Fixed in a robot joint's housing, this internal gear reacts 60 N m at peak and also has to hold the output bearing down against 80 N m of tilt. Heights count from the bearing's outer ring, which may be pressed only between 61 and 66 mm diameter, in a 66 mm bore that ends at a flat web at 1.0 mm. The web has eight evenly spaced M3 threads and two opposite 3 mm dowels, each midway between two threads, on a 72 mm circle, inside an 81 mm barrel. Four 18-tooth planets, module 1 and 20°, run from 2 to 10 mm at 18 mm from the axis, and a 53.5 mm carrier shoulder turns below them up to 1.5 mm. A cup with a 61 mm bore fits over the gear, and its flange rests at 3.52 mm under the same screws. Grease-lubricated; 1,500 a year.

The planets fix 54 teeth: 2 × 18 + 18. One steel piece can be both gear and bearing clamp, which saves height.

42CrMo4 is turned and its lugs milled; the teeth are broached, then the gear is hardened and ground. The 57 mm relief below the teeth is wider than their 56.5 mm roots, so the broach runs clear, and so does the carrier's shoulder.

A 65.98 mm foot centres the gear in the bearing's bore. It reaches 1.02 mm below the lugs against a 1.0 mm step, so the screws squeeze the bearing by 0.02 mm. Tilt adds up to 4 × 80 / (8 × 0.072) = 556 N to a screw.

The lugs are 2.5 mm thick. Two dowels take 60 N m / 36 mm / 2 = 833 N each, or 111 MPa on the steel. The rim behind the tooth roots is 2.2 mm. Tooth ends have 0.6 mm lead-ins for the planets.

CAD program (CadQuery, mm):

```python
"""Second ring gear. Its foot centres it in the output bearing's seat, and holds the bearing down.

Levels (_Z) count up from the housing's mounting face; the gear's origin lies on the bearing's outer ring, at level 6.5.
"""

import math
import cadquery as cq

LEAD = 0.3  # lead-in chamfer
TOOTH_LEAD = 0.6  # on the ends of the teeth, which slide into mesh
PRESS = 0.02  # the gear's dowel holes are so much over the dowels, which slide in
SNUG = 0.02  # a round seat that centres is so much under its bore
CLEAR = {2: 2.2, 2.5: 2.7, 3: 3.2}
LIP_D = 61
WEB_Z = 7.5
CROSS_OD = 66
CROSS_B = 8
CROSS_Z = -1.5
CROSS_TOP_Z = CROSS_Z + CROSS_B
CROSS_NIP = 0.02  # the second ring gear clamps the outer ring; its foot is ground to suit the step from web to outer ring, measured with the bearing in its own housing
CARRIER_TOP_Z = 8
RING_TEETH = 54
PRESSURE_ANGLE = 20
RING_THINNING = 0.04  # of each tooth: 0.055 of backlash with the planets' teeth, which are thinned by 0.015, and room for the warm carrier; 13 arcmin at the joint's output, with the play of its other gears and needle bearings
RING_ADDENDUM = 0.8
MODULE_2 = 1
FACE_2 = 8
SHIM_T = 0.5
RUN_GAP = 0.5
PLANET_2_Z = CARRIER_TOP_Z + SHIM_T
RING_2_D, RING_2_RELIEF, RING_2_FOOT_T = 61, 57, 1.8
LUG_Z, LUG_T = WEB_Z + CROSS_NIP, 2.5
LUG_PCD, LUG_D, LUG_FILLET, LUG_SCREWS, LUG_DOWELS = 72, 5.8, 2.5, 8, 2
DOWEL_D = 3


def polar(r, angle):
    return r * math.cos(math.radians(angle)), r * math.sin(math.radians(angle))


def circle_of(pcd, count, start=0):
    return [polar(pcd / 2, start + 360 * k / count) for k in range(count)]


LUG_SCREW_AT = circle_of(LUG_PCD, LUG_SCREWS, 180 / LUG_SCREWS)
DOWEL_AT = circle_of(LUG_PCD, LUG_DOWELS)


def broken(rows):
    """Corners (diameter, z) of a turned outline; a third number chamfers that corner."""
    out = []
    for k, (d, z, *edge) in enumerate(rows):
        if not edge:
            out.append((d, z))
            continue
        for other in (rows[k - 1], rows[(k + 1) % len(rows)]):
            share = edge[0] / math.hypot((other[0] - d) / 2, other[1] - z)
            out.append((d + (other[0] - d) * share, z + (other[1] - z) * share))
    return out


def turned(rows, base=0):
    """The revolved section, with the level base at the piece's origin."""
    points = [(d / 2, z - base) for d, z in broken(rows)]
    return cq.Workplane("XZ").polyline(points).close().revolve(360, (0, 0, 0), (0, 1, 0))


def eared(d, rows, root, z, t):
    """A disc with round ears that are blended into it; each row is a pitch circle, a count, the first angle and an ear's diameter."""
    plane = cq.Workplane("XY", origin=(0, 0, z))
    body = plane.circle(d / 2).extrude(t)
    for pcd, count, start, ear in rows:
        body = body.union(plane.polarArray(pcd / 2 - ear, start, 360, count).slot2D(3 * ear, ear).extrude(t))
    # the corners between the ears and the disc
    return body.edges("|Z").filter(lambda e: math.hypot(e.Center().x, e.Center().y) < d / 2 + 0.01).fillet(root)


def half_tooth(module, teeth, r, thinning):
    """Half the angle that an involute tooth takes up at radius r."""
    involute = lambda a: math.tan(a) - a
    alpha, pitch = math.radians(PRESSURE_ANGLE), module * teeth / 2
    at_r = math.acos(min(pitch * math.cos(alpha) / r, 1))
    return math.degrees((math.pi * module / 2 - thinning) / (2 * pitch) + involute(alpha) - involute(at_r))


def toothed(module, teeth, root, tip, thinning, start=0):
    """Involute teeth between two diameters, the first one centred on the angle start."""
    base = module * teeth / 2 * math.cos(math.radians(PRESSURE_ANGLE))
    foot = max(base, root / 2)
    middle = foot + 0.4 * (tip / 2 - foot)
    step = 360 / teeth

    def on(r, side, at):
        return polar(r, at + side * half_tooth(module, teeth, r, thinning))

    outline = cq.Workplane("XY").moveTo(*on(foot, -1, start))
    for k in range(teeth):
        mid = start + k * step
        outline = (
            outline.threePointArc(on(middle, -1, mid), on(tip / 2, -1, mid))
            .threePointArc(polar(tip / 2, mid), on(tip / 2, 1, mid))
            .threePointArc(on(middle, 1, mid), on(foot, 1, mid))
            .threePointArc(polar(root / 2, mid + step / 2), on(foot, -1, mid + step))
        )
    return outline.close()


def ring_bore(module):
    return module * (RING_TEETH - 2 * RING_ADDENDUM)


def ring_gaps(module):
    return toothed(module, RING_TEETH, ring_bore(module), module * (RING_TEETH + 2.5), -RING_THINNING, 180 / RING_TEETH)


def holes(places, d, z0, z1):
    return cq.Workplane("XY", origin=(0, 0, z0)).pushPoints(places).circle(d / 2).extrude(z1 - z0)


def lugs(root_d, z, t):
    return eared(root_d, [(LUG_PCD, LUG_SCREWS, 180 / LUG_SCREWS, LUG_D), (LUG_PCD, LUG_DOWELS, 0, LUG_D)], LUG_FILLET, z, t)


RING_2_TOP_Z = PLANET_2_Z + FACE_2
RING_2_IN = [(ring_bore(MODULE_2), RING_2_TOP_Z, TOOTH_LEAD), (ring_bore(MODULE_2), PLANET_2_Z, TOOTH_LEAD), (RING_2_RELIEF, PLANET_2_Z), (RING_2_RELIEF, CROSS_TOP_Z + RUN_GAP),
             (LIP_D, CROSS_TOP_Z + RUN_GAP), (LIP_D, CROSS_TOP_Z)]
RING_2_OUT = [(CROSS_OD - SNUG, CROSS_TOP_Z, LEAD), (CROSS_OD - SNUG, LUG_Z), (RING_2_D - SNUG, LUG_Z), (RING_2_D - SNUG, RING_2_TOP_Z, LEAD)]

level = lambda z: z - CROSS_TOP_Z
result = (
    lugs(CROSS_OD + 2 * LEAD, level(LUG_Z), RING_2_FOOT_T - level(LUG_Z))
    .union(lugs(RING_2_D + 2 * LEAD, level(LUG_Z), LUG_T))
    .cut(holes([(0, 0)], RING_2_D - 1, 0, level(RING_2_TOP_Z)))
    .union(turned([*RING_2_IN, *RING_2_OUT], CROSS_TOP_Z))
    .cut(ring_gaps(MODULE_2).extrude(level(RING_2_TOP_Z)))
    .cut(holes(LUG_SCREW_AT, CLEAR[3], 0, level(RING_2_TOP_Z)))
    .cut(holes(DOWEL_AT, DOWEL_D + PRESS, 0, level(RING_2_TOP_Z)))
)
```
